We need the rear plate of a pump rotor that carries roller axles at up to 400 rpm. Datum: the plate's front face, on the shaft's axis.

A 14.95 mm hub enters the front by 1.1 mm. Two M2 x 5 pan-head screws, heads 4 x 1.6 mm, come from behind at 5.2 mm either side of the axis and need about 3.8 mm of thread in the hub. The 5 mm shaft passes through.

The axles are loose 3 mm dowels, 18 ±0.5 mm long, on a 12.8 mm radius. They are trapped between this plate and another 12.4 mm in front, whose seats are 3.1 mm deep. Four are fitted now; a later version has eight. One axle at a time puts 32 N on this plate, and the torque is 0.2 N m.

A fixed floor lies 4.5 mm behind the datum, and a fixed wall at 18.4 mm radius. 10,000 a year.

The axles must run true to the hub, so I mould the plate in glass-filled PPS with the seats of hub and axles formed by one mould half. They need no reaming.

The longest dowel is 18.5 mm. Less 12.4 and 3.1, that leaves 3.0 here, so the seats are 3.1 mm deep and no dowel is clamped. Each ends on a floor 0.8 mm thick with a 2.1 mm hole through it. The shortest dowel, 17.5 mm, can slide forward by 1.1 mm, which leaves 2.0 mm of it in this plate. Bearing pressure is then 32 / (3 x 2.0) = 5.3 MPa, which is low. There are eight seats, so the same mould serves both versions.

At 3.9 mm thick, the plate clears the floor by 0.6 mm. A slot 1.6 mm deep in the back takes both screw heads flush and leaves a 1.2 mm web under them. Pockets between the axle seats keep the walls even. The 34 mm diameter leaves 1.4 mm to the surrounding wall.

The part in FreeCAD (millimetres):

```python
"""Rotor disc. Its back is at z = 0; its front face, the brief's datum, is at z = 3.9."""

import FreeCAD as App
import Part
from FreeCAD import Vector
from math import cos, radians, sin, tan

WALL, DRAFT, PLAY = 2, 1, 0.2
PIN_D, RUN = 3, 0.05  # and the play of a pin in its bearing or seat: none is forced into the brittle PPS
SHAFT_D = 5
SHAFT_L = 20
DISC_D, DISC_T, DISC_Z = 34, 3.9, 2.6
ROLLERS = 4
ROLLER_L = 12
ROLLER_R = 12.8
AXLE_SEAT = 3.1
PILOT_D = 2.2
DISC_FRONT = DISC_Z + DISC_T
CAP_Z = DISC_FRONT + ROLLER_L + 2 * PLAY
HUB_D = 15
HUB_SEAT = SHAFT_L - CAP_Z
M2_CLEAR = 2.4
M2_BORE_D = 4.4
M2_WEB = 1.2
ROTOR_SCREWS = [(-5.2, 0), (5.2, 0)]
UP = Vector(0, 0, 1)


def polar(r, angle):
    return r * cos(radians(angle)), r * sin(radians(angle))


def bore(part, at, d, start, end, draft=0):
    """Takes a hole of diameter d at height start, narrowing toward end, out of the part."""
    rise = abs(end - start)
    direction = UP if end > start else -UP
    holes = []
    for x, y in at:
        base = Vector(x, y, start)
        if draft:
            holes.append(Part.makeCone(d / 2, d / 2 - rise * tan(radians(draft)), rise, base, direction))
        else:
            holes.append(Part.makeCylinder(d / 2, rise, base, direction))
    return part.cut(holes)


def slot_wire(reach, r, z):
    """Outline of a slot along x, its ends' centres at -reach and reach."""
    return Part.Wire([
        Part.makeLine(Vector(-reach, -r, z), Vector(reach, -r, z)),
        Part.makeCircle(r, Vector(reach, 0, z), UP, -90, 90),
        Part.makeLine(Vector(reach, r, z), Vector(-reach, r, z)),
        Part.makeCircle(r, Vector(-reach, 0, z), UP, 90, 270),
    ])


def drafted_slot(reach, width, height):
    """Slot from z = 0 up, narrowing by DRAFT."""
    top_r = width / 2 - height * tan(radians(DRAFT))
    return Part.makeLoft([slot_wire(reach, width / 2, 0), slot_wire(reach, top_r, height)], True, True)


def axle_holes():
    """Eight places, for four rollers or eight."""
    return [polar(ROLLER_R, i * 180 / ROLLERS) for i in range(2 * ROLLERS)]


def disc_coring(thickness):
    """Pockets between the axles' seats."""
    pocket = drafted_slot((5.6 - 3.4) / 2, 3.4, thickness - WALL)
    pocket = pocket.translated(Vector(ROLLER_R - 0.8, 0, 0))
    return [pocket.rotated(Vector(), UP, (i + 0.5) * 180 / ROLLERS) for i in range(2 * ROLLERS)]


disc = Part.makeCone(DISC_D / 2 - DISC_T * tan(radians(DRAFT)), DISC_D / 2, DISC_T)
disc = disc.cut(disc_coring(DISC_T))
# takes the screws' heads
disc = disc.cut(drafted_slot(ROTOR_SCREWS[1][0], M2_BORE_D, DISC_T - HUB_SEAT - M2_WEB))
disc = bore(disc, [(0, 0)], HUB_D, DISC_T, DISC_T - HUB_SEAT, DRAFT / 2)
disc = bore(disc, [(0, 0)], SHAFT_D + 0.5, 0, DISC_T, DRAFT)
disc = bore(disc, ROTOR_SCREWS, M2_CLEAR, DISC_T, 0)
disc = bore(disc, axle_holes(), PILOT_D, DISC_T, 0, DRAFT)
disc = bore(disc, axle_holes(), PIN_D + RUN, DISC_T, DISC_T - AXLE_SEAT)

result = disc.removeSplitter()
Part.show(result)
```
